- A spacer between a fan and its inlet duct that carries five flaps against backflow. It also lines up fan and duct.
- Datum: its front face, on the fan's axis. Body at most 80 mm square and 25 mm deep.
- Flaps: 73.4 mm wide, 1 mm thick, 12.7 mm from the spindle's axis to the tip. Spindles are 1.6 mm thick and 77 mm long. They hang shut at 35 degrees from upright and open by 58 degrees.
- Behind: the fan, with two 2.16 mm sockets, 2.3 mm deep, 36.5 mm above the axis and 29 mm left and right.
- In front: 0.5 mm of sheet metal (a 0.1 mm frame, open within 73 mm, and a 0.4 mm perforated screen), then a duct 75.8 mm square inside. Both sheets have openings for lugs of 1.1 x 1.2 mm at eight places: two on each side, 37.1 mm out from the axis and 19.5 mm either way from the side's middle. In the duct, a rib 1.2 mm wide fills the lower place on the right, seen from the front. It must fit one way only.
- Contact springs curve forward round the rear edges, with a 0.6 mm radius. Their 0.1 mm sheet lies between the rear face and the fan, and is notched round the sockets.
- M3 screws on a 71.5 mm square clamp it with 420 N each. Fan annulus 3,280 mm². V-0. 50,000 a year.

One open-and-shut moulding in PC-ABS V0 can hold all five flaps if every feature draws along the axis. It parts at mid-depth.

A shut flap's tip hangs 10.5 mm below its spindle's axis. With 1 mm above the axis and the 1.5 mm shelf that makes a pitch of 13 mm, and each flap rests on the shelf below. The cells are 74 mm wide and 11.5 mm high, 4,255 mm² in all, more than the fan's annulus.

The spindles lie in slots open at the front face, so the flaps simply drop in and the sheet frame shuts them in. An open flap reaches 13.8 mm back; the depth of 18.6 mm keeps it clear of the fan. The rear half has no shelves, so the flaps can swing.

Seven lugs pass the sheet metal and enter the duct by 3 mm. The eighth place is empty, as a key. Two 2 mm dowels enter the fan. The rear edges are chamfered by 0.6 mm for the springs' roots.

CAD program (CadQuery, mm):

```python
"""Collar. z = 0 is its middle, where the mould parts. Shelves divide the front half into a cell for each flap."""

import math

import cadquery as cq

SIZE = 80
HOLE_PITCH = 71.5
WALL, DRAFT = 2, 0.75
COLLAR_DEPTH = 18.6
SCREW_HOLE = 3.4
DOWELS, DOWEL_D, DOWEL_H = [(29, 36.5), (-29, 36.5)], 2, 2  # the collar fits the fan one way only
BOSS = 3.6
BEND_R = 0.6
LUG_AT = (37.1, 19.5)
LUG = (1.1, 1.2)
LUG_LENGTH = 3.5
FLAPS, FLAP_PITCH, SHELF, CELL_WIDTH, WEB = 5, 13, 1.5, 74, 1.5
SPINDLE_D, SPINDLE_LENGTH, SPINDLE_PLAY, HINGE_DROP, HINGE_DEPTH = 1.6, 77, 0.2, 1.75, 1.05
HINGES = [(k + 1 - FLAPS / 2) * FLAP_PITCH - HINGE_DROP for k in range(FLAPS)]


def corners():
    return cq.Workplane("XY").rarray(HOLE_PITCH, HOLE_PITCH, 2, 2)


def lug_places():
    """Lugs of the collar pass the sheet metal and centre the duct. The first place, at the lower right, stays empty for the duct's rib, as a key."""
    return [
        cq.Location((0, 0, 0), (0, 0, 1), 90 * k) * cq.Location((LUG_AT[0], way * LUG_AT[1], 0))
        for k in range(4)
        for way in (-1, 1)
    ]


half = COLLAR_DEPTH / 2
spread = 2 * half * math.tan(math.radians(DRAFT))  # a pocket is this much wider at its mouth

collar = (
    cq.Workplane("XY")
    .rect(SIZE - 3, SIZE - 3)
    .offset2D(1.5)
    .extrude(half, both=True, taper=1)
    .faces("<Z")
    .edges()
    .chamfer(BEND_R)  # room for the contact springs' roots
)

# the rear half is open between its bosses
bosses = (
    cq.Workplane("XY")
    .rarray(HOLE_PITCH + 2 * BOSS, HOLE_PITCH + 2 * BOSS, 2, 2)
    .rect(2 * BOSS, 2 * BOSS)
    .offset2D(BOSS)
    .extrude(-half, taper=DRAFT)
)
dowel_bosses = (
    cq.Workplane("XY")
    .pushPoints([(x, z + WALL) for x, z in DOWELS])
    .slot2D(2 * WALL + DOWEL_D + 0.6, DOWEL_D + 0.6, 90)
    .extrude(-half, taper=DRAFT)
)
rear = (
    cq.Workplane("XY")
    .workplane(offset=-half)
    .rect(SIZE - 2 * WALL + spread, SIZE - 2 * WALL + spread)
    .extrude(half, taper=DRAFT)
    .cut(bosses)
    .cut(dowel_bosses)
)
collar = collar.cut(rear)

cells = (
    cq.Workplane("XY")
    .workplane(offset=half)
    .rarray(1, FLAP_PITCH, 1, FLAPS)
    .rect(CELL_WIDTH + spread, FLAP_PITCH - SHELF + spread)
    .extrude(-half, taper=DRAFT)
)
collar = collar.cut(cells)

# cored to a web above and below the cells
cell_block = (
    cq.Workplane("XY")
    .workplane(offset=WEB)
    .rect(SIZE, FLAPS * FLAP_PITCH + SHELF)
    .extrude(half, taper=DRAFT)
)
ribs = (
    cq.Workplane("XY")
    .workplane(offset=WEB)
    .pushPoints([(-LUG_AT[1], 0), (LUG_AT[1], 0)])
    .rect(SHELF, SIZE)
    .extrude(half, taper=DRAFT)
)
cores = (
    cq.Workplane("XY")
    .workplane(offset=WEB + half)
    .rect(HOLE_PITCH - 2 * BOSS + spread, SIZE - 2 * WALL + spread)
    .extrude(-half, taper=DRAFT)
    .cut(cell_block)
    .cut(ribs)
)
collar = collar.cut(cores)

# the spindles' bearings, which the sheet frame in front shuts
bearing_d = SPINDLE_D + 2 * SPINDLE_PLAY
bearings = (
    cq.Workplane("YZ")
    .pushPoints([(z, half) for z in HINGES])
    .slot2D(2 * HINGE_DEPTH + bearing_d, bearing_d, 90)
    .extrude(SPINDLE_LENGTH / 2 + SPINDLE_PLAY, both=True)
)
collar = collar.cut(bearings)

lugs = (
    cq.Workplane("XY")
    .workplane(offset=half)
    .pushPoints(lug_places()[1:])
    .rect(*LUG)
    .extrude(LUG_LENGTH, taper=DRAFT)
)
dowels = (
    cq.Workplane("XY")
    .workplane(offset=-half)
    .pushPoints(DOWELS)
    .circle(DOWEL_D / 2)
    .extrude(-DOWEL_H)
)
screw_holes = corners().circle(SCREW_HOLE / 2).extrude(half, both=True, taper=-DRAFT)

result = collar.union(lugs).union(dowels).cut(screw_holes)
```
